A turntable reads its angle from a magnet that stands still in the base while a sensor turns above it. This part holds the magnet. Heights are from the seat in the base.

- The seat is a round pocket, 9.2 mm across and 2.5 mm deep, on the turning axis.
- Below it is a 2.5 mm floor with a 3.4 mm hole on the axis, open to a screw from underneath.
- The magnet is a disc of 6 × 3 mm, magnetised across its diameter. Its top face belongs at 20 mm.
- The sensor's face is at 21.3 mm and must never be touched.
- The part must not disturb the field or turn in its seat.
- Damp and dust can reach it. 2,000 a year.

The field rules out steel, so I turn the post from 6061 rod. At 9 mm across it drops into the 9.2 mm pocket, and at 20 mm long its top is flush with the magnet and leaves 1.3 mm to the sensor.

The top has a counterbore of 6.1 × 3 mm. The magnet is bonded in, inside a wall of 1.45 mm, and the counterbore's floor sets its height.

The foot is drilled 11 mm deep and tapped M3. A 10 mm screw through the 2.5 mm floor engages 7.5 mm and clamps the post against turning. About 5 mm of solid metal remains between the drill's point and the magnet. Everything lies on one axis, so the lathe gives the concentricity that the sensor needs.

The part in CadQuery (millimetres):

```python
"""Magnet post."""

import cadquery as cq

POST_D = 9
POST_Z = (7, 27)
MAGNET = (6, 3)

POST_L, POST_THREAD = POST_Z[1] - POST_Z[0], 11
THREAD_D = 3

post = (
    cq.Workplane("XY")
    .circle(POST_D / 2)
    .extrude(POST_L)
    .faces(">Z")
    .workplane()
    .hole(MAGNET[0] + 0.1, MAGNET[1])
)

# Blind hole that ends in a drill's point.
drill = (
    cq.Workplane("XZ")
    .polyline([(0, 0), (THREAD_D / 2, 0), (THREAD_D / 2, POST_THREAD), (0, POST_THREAD + 0.3 * THREAD_D)])
    .close()
    .revolve(360, (0, 0), (0, 1))
)

result = post.cut(drill)
```
